Close the rear of a small DC motor and carry its rear bearing. Datum is the can's end face, plus outward.

The can is 50 mm outside, with a 46.4 mm seat 3 mm deep and a notch 4 wide and 1.5 deep that sets your angle. The bearing, 6 x 15 x 5, lies from −2.7 to +2.3 and must slide in its seat, since the motor's lengths scatter by 0.9 mm either way. Behind it goes a wave spring, 11.5 x 14.5, free height 5.2, 9.6 N/mm, solid at 1. Keep its force between 15 and 35 N.

Two M3 bolts with heads 5.5 across and 2 high clamp the plate, 19.5 mm from the axis, at 90 degrees to the notch. The winding, 31 mm across, ends at −4.5. The motor needs some air. Outside, stay within 35 mm. Dry rooms, 50,000 a year.

Spigot, key, bearing boss and vents all run along the axis, so the plate is die-cast in zinc; only the bearing's seat is bored, to H7.

The seat's floor lies at +5.0, which leaves the wave spring 2.7 mm. It then presses with (5.2 − 2.7) x 9.6 = 24 N, and with 15 to 33 N over the whole scatter.

A spigot of 46.28 mm, 2.5 high, centres the plate, and a key 3.8 mm wide enters the notch. The flange is only 2 mm thick. The bolt heads sink into it flush, on pads cast 2 mm deep behind it, with 3.4 mm holes. A 21 mm boss carries the bearing, with 3 mm of wall round the seat outside the flange, and ends in a hollow domed nose 14 mm beyond the can.

Four 3 mm holes and a slot let air through; the spigot is broken beside them.

CAD program (build123d, mm):

```python
"""Motor rear plate. Its z = 0 lies on the can's end. The bearing seat is drawn as bored: stock, which a casting has left in it, is 0 here."""

import math
from build123d import *

DRAFT = 1
CAN_D, FLANGE, CAN_LENGTH, KEY = 50, 2, 74.5, (4, 1.5)
CAN_END = FLANGE + CAN_LENGTH
REGISTER_D = 46.4
SPIGOT_D, SPIGOT_WALL, SPIGOT_HEIGHT = REGISTER_D - 0.12, 1.6, 2.5
REAR_BOSS, NOSE_D, NOSE_HEIGHT, NOSE_WALL = (21, 4), 17, 8, 2
VENT_R, VENT_D, VENT_ANGLES, VENT_SLOT = 21, 3, (55, 150, 235, 330), (2, 7)
TIE_R = 19.5
TIE_ANGLES = (90, 270)
TIE_RECESS = (6.6, 2)
TIE_CLEAR = 3.4
REAR_BEARING, REAR_BEARING_Z, WAVE_WASHER = (6, 15, 5, 8.9), 73.8, (11.5, 14.5, 2.7)  # 696
CUT = Mode.SUBTRACT


def polar(r, degrees):
    return r * math.cos(math.radians(degrees)), r * math.sin(math.radians(degrees))


def level(z):
    return Plane.XY.offset(z)


def disc(plane, d, *centres):
    with BuildSketch(plane) as s:
        with Locations(*(centres or [(0, 0)])):
            Circle(d / 2)
    return s.sketch


def panel(plane, u0, u1, v0, v1, r=0):
    with BuildSketch(plane) as s:
        with Locations(((u0 + u1) / 2, (v0 + v1) / 2)):
            if r:
                RectangleRounded(abs(u1 - u0), abs(v1 - v0), r)
            else:
                Rectangle(abs(u1 - u0), abs(v1 - v0))
    return s.sketch


def outline(plane, corners):
    """A polygon through (u, v) or (u, v, corner radius)."""
    turn = sum(a[0] * b[1] - b[0] * a[1] for a, b in zip(corners, corners[1:] + corners[:1]))
    with BuildSketch(plane) as s:
        Polygon(*[c[:2] for c in (corners if turn > 0 else corners[::-1])], align=None)
        for u, v, r in [c for c in corners if len(c) > 2 and c[2]]:
            fillet(s.vertices().sort_by_distance((u, v, 0))[0], r)
    return s.sketch


def turned(profile, mode=Mode.ADD):
    """Revolves (radius, z) corners about z."""
    return revolve(outline(Plane.XZ, profile), Axis.Z, mode=mode)


def spigot_and_key(z, way):
    """Centres an end plate in the can, and clocks it by the can's notch."""
    r, top = SPIGOT_D / 2, z + way * SPIGOT_HEIGHT
    turned([(r - SPIGOT_WALL - 0.1, z), (r, z), (r - 0.04, top - way * 0.5), (r - 0.4, top), (r - SPIGOT_WALL, top)])
    extrude(panel(level(z), -CAN_D / 2 + 0.3, -r + 1, -KEY[0] / 2 + 0.1, KEY[0] / 2 - 0.1), way * (KEY[1] - 0.2), taper=2 * DRAFT)


REAR_SEAT = (REAR_BEARING_Z - CAN_END, REAR_BEARING_Z + REAR_BEARING[2] + WAVE_WASHER[2] - CAN_END)
stock = 0

(boss_d, boss), seat, (mouth, floor) = REAR_BOSS, REAR_BEARING[1] / 2 - stock, REAR_SEAT
step, nose, hollow = FLANGE + boss, NOSE_D / 2, WAVE_WASHER[0] / 2
with BuildPart() as plate:
    with BuildSketch(Plane.XZ):
        with BuildLine():
            lead_in = [(seat + stock / 2, mouth)] if stock else [(seat, mouth + 0.3), (seat + 0.3, mouth)]
            Polyline((hollow, floor - stock), (seat, floor - stock), *lead_in, (boss_d / 2 - 0.6, mouth), (boss_d / 2 - 0.5, 0), (CAN_D / 2, 0),
                     (CAN_D / 2 - 0.03, FLANGE - 0.5), (CAN_D / 2 - 0.5, FLANGE), (boss_d / 2 + 0.1, FLANGE), (boss_d / 2, step - 0.6), (boss_d / 2 - 0.6, step), (nose, step))
            tip, crown = step + NOSE_HEIGHT, step + NOSE_HEIGHT - NOSE_WALL
            ThreePointArc((nose, step), (nose - 1.35, step + 3.5), (nose / 2, tip - 1.3))
            ThreePointArc((nose / 2, tip - 1.3), (nose / 3, tip - 0.45), (1, tip))
            Polyline((1, tip), (0, tip), (0, crown), (1, crown))
            ThreePointArc((1, crown), (hollow * 0.7, crown - 1.8), (hollow - 0.25, crown - 5))
            Line((hollow - 0.25, crown - 5), (hollow, floor - stock))
        make_face()
    revolve(axis=Axis.Z)
    spigot_and_key(0, -1)
    ties = [polar(TIE_R, a) for a in TIE_ANGLES]
    with BuildPart(mode=Mode.PRIVATE) as pads:
        extrude(disc(level(0), TIE_RECESS[0] + 3.4, *ties), -2, taper=3)
        Cylinder(SPIGOT_D / 2 - 0.6, 2 * SPIGOT_HEIGHT, mode=Mode.INTERSECT)
    add(pads.part)
    extrude(disc(level(FLANGE - TIE_RECESS[1]), TIE_RECESS[0], *ties), TIE_RECESS[1], taper=-3, mode=CUT)
    extrude(disc(level(0), TIE_CLEAR, *ties), -SPIGOT_HEIGHT, taper=-3, mode=CUT)
    # Vents; the spigot is broken beside each
    for a in VENT_ANGLES:
        extrude(Rot(0, 0, a) * panel(level(0), VENT_R - VENT_D, CAN_D / 2, -VENT_D, VENT_D), -SPIGOT_HEIGHT, taper=-3, mode=CUT)
    extrude(panel(level(0), VENT_R - VENT_D, CAN_D / 2, -VENT_SLOT[1] / 2 - 1, VENT_SLOT[1] / 2 + 1), -SPIGOT_HEIGHT, taper=-3, mode=CUT)
    extrude(disc(level(0), VENT_D, *[polar(VENT_R, a) for a in VENT_ANGLES]), FLANGE, taper=-3, mode=CUT)
    extrude(panel(level(0), VENT_R - 0.2, VENT_R - 0.2 + VENT_SLOT[0], -VENT_SLOT[1] / 2, VENT_SLOT[1] / 2, 0.8), FLANGE, taper=-3, mode=CUT)

result = plate.part
```
